Four of these, evenly spaced, carry the ring round a propeller from the thruster's motor case; ring and case are both 6061. With the ring's front face as datum, the ring is 42 mm long, 148 mm inside and 156 mm outside and has a 1 mm chamfer at the mouth of its bore. The case is 92 mm across and starts to round off 20 mm ahead of the datum. For each strut it has two drilled holes, 5.1 mm wide and 5 mm deep, 19 and 27 mm ahead. Its collar, 120 mm across, and the tail cone on it end 36 mm ahead. The blades' tips sweep past from 16 mm behind the datum. A knock on the ring's side can reach 250 N, in sea water. Twenty a year.

The struts are welded to case and ring and have to hold the ring true by themselves meanwhile, so the locating is cut into their outline. They are lasered from 4 mm 6061, which welds to case and ring.

Two tabs, 3 mm wide and 4 mm long, enter the case's holes. Their 3 × 4 mm section measures 5.0 mm corner to corner and so fits a plain 5.1 mm drilling. At the other end an 11 mm land lies 0.05 mm inside the ring's bore, and a 2.5 mm shoulder stops the ring's front face. The land ends 11 mm behind that face, 5 mm short of the blades' tips.

The arm slants aft and is narrowest near the case, 10.6 mm. If two opposite struts took the whole knock at the ring's middle, each would see 125 × 39 / 75, about 65 MPa. That is acceptable, but no more, in alloy softened by welding.

The part in build123d (millimetres):

```python
"""Strut."""

from build123d import *

CONE_END = 162
SHROUD_Z = (198, 240)
SHROUD_BORE = 148
STRUT_T = 4
STRUT_TABS, STRUT_TAB = (171, 179), (4, 3)  # two tabs set each strut in the case for welding: where, length and width
CASE_D = 92


def outline(corners, inset=0):
    """A face through corners (u, v, radius)."""
    with BuildSketch(mode=Mode.PRIVATE) as sketch:
        turn = sum(a[0] * b[1] - a[1] * b[0] for a, b in zip(corners, corners[1:] + corners[:1]))
        Polygon(*[c[:2] for c in (corners if turn > 0 else corners[::-1])], align=None)
        for u, v, *radius in corners:
            if radius and radius[0]:
                fillet(sketch.vertices().sort_by_distance((u, v, 0))[0], radius[0])
        if inset:
            offset(amount=-inset)
    return sketch.sketch.face()


Z = Vector(0, 0, 1)
CASE_R = CASE_D / 2


def strut_outline():
    """x is the radius and y runs aft, with the ring's front face at y = 198. The four tips centre the ring, or shroud, which rests on their shoulders."""
    tip, front, (length, width) = SHROUD_BORE / 2 - 0.05, SHROUD_Z[0], STRUT_TAB
    tabs = [(CASE_R - inward, z + along * width / 2) for z in STRUT_TABS[::-1] for inward, along in ((0, 1), (length, 1), (length, -1), (0, -1))]
    return outline([(CASE_R, CONE_END + 6), (CASE_R + 4, CONE_END + 6, 2), (tip + 2.5, front - 2), (tip + 2.5, front), (tip, front), (tip, front + 11), (tip - 6, front + 11, 3), (CASE_R + 3, CONE_END + 20, 4), (CASE_R, CONE_END + 20), *tabs])


with BuildPart() as strut:
    extrude(strut_outline(), STRUT_T, dir=Z)

result = strut.part
```
